- A servo in a drone's foam wing hangs on a removable cover. This part gives that cover something firm to screw to.
- Datum: centre of the cover, in its plane.
- Cover: 82 × 64 mm, corners 4 mm radius, 1.8 mm thick. Four 2.2 × 9.5 mm tapping screws pass through it at ±36, ±24 mm.
- The servo and its posts go in and out through a bay of 62 × 54 mm, which must stay open.
- Behind and around it is moulded foam, which can be recessed to suit.
- The pushrod pulls up to 34 N along the 64 mm side, 32 mm above the cover's inner face.
- Damp; the cover is opened for servo changes in hire use.
- Needed: 600 a year.

Foam can't hold a screw thread, so a rigid ring is glued into it. ABS takes tapping screws and bonds to the foam, and a plain ring is quickest to rout from sheet. It must not be laser-cut: ABS melts and chars under the beam, and its fumes contain hydrogen cyanide.

The outline follows the cover, 82 × 64 mm, and the opening follows the bay, 62 × 54 mm. That leaves 10 mm at the two ends, where all four screws stand, and 5 mm along the other sides.

The pushrod's 34 N at 32 mm tries to tip the cover: 34 × 32 / 48 = 23 N on a pair of screws, about 11 N each. A thickness of 5 mm gives each 2.2 mm thread more than twice its diameter to hold in. The screws are longer than cover and frame together, so the pilot holes, drilled to 1.7 mm, go right through and the tips end in the foam.

CAD program (CadQuery, mm):

```python
"""Servo frame."""

import cadquery as cq

BAY_W = 62
BAY_L = 54
COVER_W = 82
COVER_L = 64
COVER_FRAME_T = 5
COVER_SCREWS = [(a * 36, b * 24) for a in (-1, 1) for b in (-1, 1)]

bay = (
    cq.Workplane("XY")
    .rect(BAY_W, BAY_L)
    .extrude(COVER_FRAME_T)
    .edges("|Z")
    .fillet(3)
)
screws = (
    cq.Workplane("XY")
    .pushPoints(COVER_SCREWS)
    .circle(0.85)
    .extrude(COVER_FRAME_T)
)

frame = (
    cq.Workplane("XY")
    .rect(COVER_W, COVER_L)
    .extrude(COVER_FRAME_T)
    .edges("|Z")
    .fillet(4)
    .cut(bay)
    .cut(screws)
)

result = frame
```
